A nitrogen chamber needs a lid that separates it from the equipment space above. It goes in last, so its joint can only be reached from above.

Measured in mm, x from the middle and y from the cabinet's front sealing face:

- Walls stand at x ±623.8 and at y 2 and 702.6. Posts against the walls support it from below.
- The front wall is cut open from 18 above the lid's upper surface.
- M14 fittings pass through at (330, 235), (250, 250) and (0, 32).
- A gas inlet with a 12.6 diameter spigot passes through at (0, 633.8).
- It carries an equipment tray of about 3 kg, held by four M4 nuts.
- The underside is wiped with isopropanol and must not trap dirt. Pressure below is about 10 Pa.

The joint has to be welded from above while the underside stays smooth. A shallow pan with its edges turned up does both, but for a fine groove round the rim that a cloth can't reach: the flat face looks into the chamber, and the flange edges lie where a torch reaches them.

Ten pascals over 0.87 m² is only 9 N, and it pushes up. Weight counts for more: 81 N of sheet and 29 N of tray. Even as a plain strip resting on the front and back walls, 700 mm apart, with the tray at mid-span, the lid bends under 81 × 0.7 / 8 + 29 × 0.7 / 4 = 12 N·m, which is about 41 MPa. 304 yields at about 205 MPa, so 1.2 mm sheet is enough, laser-cut and folded. The pan measures 1247.4 × 700.4 mm. That leaves 0.1 mm a side, enough to drop in and close enough to weld. The upstand is 15 mm overall and ends about 4 mm below the opening in the front wall.

The corners are relieved so that the four flanges fold without tearing; the welder must close these small notches too. There are just four holes: three of 14.3 mm for the M14 fittings and one of 13 mm for the inlet spigot. The tray's studs are welded on, so they add no leak paths.

CAD program (CadQuery, mm):

```python
"""Ceiling."""

import cadquery as cq

T = 1.2
T_FRAME = 2
BEND_R = 1.5
UPSTAND = 15
SEAM = 0.2
CLEAR = {3: 3.2, 4: 4.5, 6: 6.6, 10: 12, 14: 14.3, 22: 22.3, 40: 40.5}  # clearance holes by thread
WIDTH = 1250
DEPTH = 705
BACK_Y = DEPTH - T  # the back laps inside the flanges of the sides
IN_W, IN_D = WIDTH - 2 * T, BACK_Y - T - T_FRAME
LID_W, LID_D = IN_W - SEAM, IN_D - SEAM  # ceiling and roof drop in between the walls
MID_Y = T_FRAME + IN_D / 2
UPRIGHT_D = 60
PROBE, TAP, GLAND = (330, 235), (250, 250), (0, 32)
DIFFUSER_D = 16
DIFFUSER_WALL = 1.5
BAND_T = 0.8
DIFFUSER = (0, BACK_Y - T - UPRIGHT_D - BAND_T - DIFFUSER_D / 2)


def pan(width, length, depth, t):
    """Outer face on z = 0, four flanges folded down, relieved corners."""
    hollow = (
        cq.Workplane("XY", origin=(0, 0, -t))
        .rect(width - 2 * t, length - 2 * t)
        .extrude(-depth)
        .faces(">Z")
        .edges()
        .fillet(BEND_R)
    )
    corners = cq.Workplane("XY").rarray(width, length, 2, 2)
    bend_relief = corners.box(*[2 * (BEND_R + t)] * 3)
    seam_relief = corners.box(2 * (t + SEAM), 2 * (t + SEAM), 2 * depth)
    return (
        cq.Workplane("XY")
        .rect(width, length)
        .extrude(-depth)
        .faces(">Z")
        .edges()
        .fillet(BEND_R + t)
        .cut(hollow)
        .cut(bend_relief)
        .cut(seam_relief)
    )


result = (
    pan(LID_W, LID_D, UPSTAND, T)
    .rotate((0, 0, 0), (1, 0, 0), 180)
    .translate((0, MID_Y, -T))
    .copyWorkplane(cq.Workplane("XY"))
    .pushPoints([PROBE, TAP, GLAND])
    .hole(CLEAR[14])
    .pushPoints([DIFFUSER])
    .hole(DIFFUSER_D - 2 * DIFFUSER_WALL)
)
```
